In a palletizing robot a lower arm and a crank turn about the same shoulder axis, each held by its own reducer on the outside. This part joins them at the inside, so that their opposing loads cancel there.

Distances run from the crank's inner face:
- The crank has a bore of Ø79.91, 63 mm deep.
- The arm's face lies 4 mm away on the other side. A sealed ball bearing, 80 × 140 × 26, is let in flush behind it.
- The part must stay fixed in the crank and locate the bearing's inner ring endwise.
- Radial load: up to 34 kN at the bearing. Arm and crank swing 125° against each other.
- 200 a year; no servicing between overhauls.

The 34 kN acts at the middle of the bearing, 17 mm from the crank's face, which gives 578 N m. A tube of Ø80 with a 50 mm bore has a section modulus of 42,600 mm³, so the stress is only 14 MPa. The bearing sets the diameter, and the middle can stay open.

I turn it from heavy tube in tempered 42CrMo4 and grind both seats. The shank is 80 mm in diameter and 58 long. It is 0.09 mm over the crank's bore, so it is chilled and shrunk in, with no screw to work loose.

A collar 4 mm thick fills the gap between the two faces and sets the depth. At Ø94 it bears on the bearing's inner ring only. Beyond it, the 26 mm journal is 0.026 mm over the ring's bore, for a tight fit.

The model, in OpenSCAD:

```openscad
// Crank stub.

$fn = 96;

TIGHT = 0.026;

ARM_FAR = 112;
STUB_BEARING = [80, 140, 26];
CRANK_NEAR = 116;
STUB_SEAT = (STUB_BEARING[0] + TIGHT) / 2;
STUB = [
    [25, -58, 1],
    [40, -58, 1],
    [40, 0],
    [47, 0, 0.5],
    [47, CRANK_NEAR - ARM_FAR, 0.5],
    [STUB_SEAT, CRANK_NEAR - ARM_FAR],
    [STUB_SEAT, 30, 1],
    [25, 30, 1]
];

function xy(p) = [p[0], p[1]];
function unit(v) = v / norm(v);

// A half section (r, z) with a chamfer at each point that has a third number.
function broken(profile) =
    let (n = len(profile))
    [
        for (i = [0 : n - 1])
            let (
                a = xy(profile[(i + n - 1) % n]),
                p = xy(profile[i]),
                b = xy(profile[(i + 1) % n])
            )
            each len(profile[i]) > 2
                ? [for (q = [a, b]) p + unit(q - p) * profile[i][2]]
                : [p]
    ];

rotate_extrude()
    polygon(broken(STUB));
```
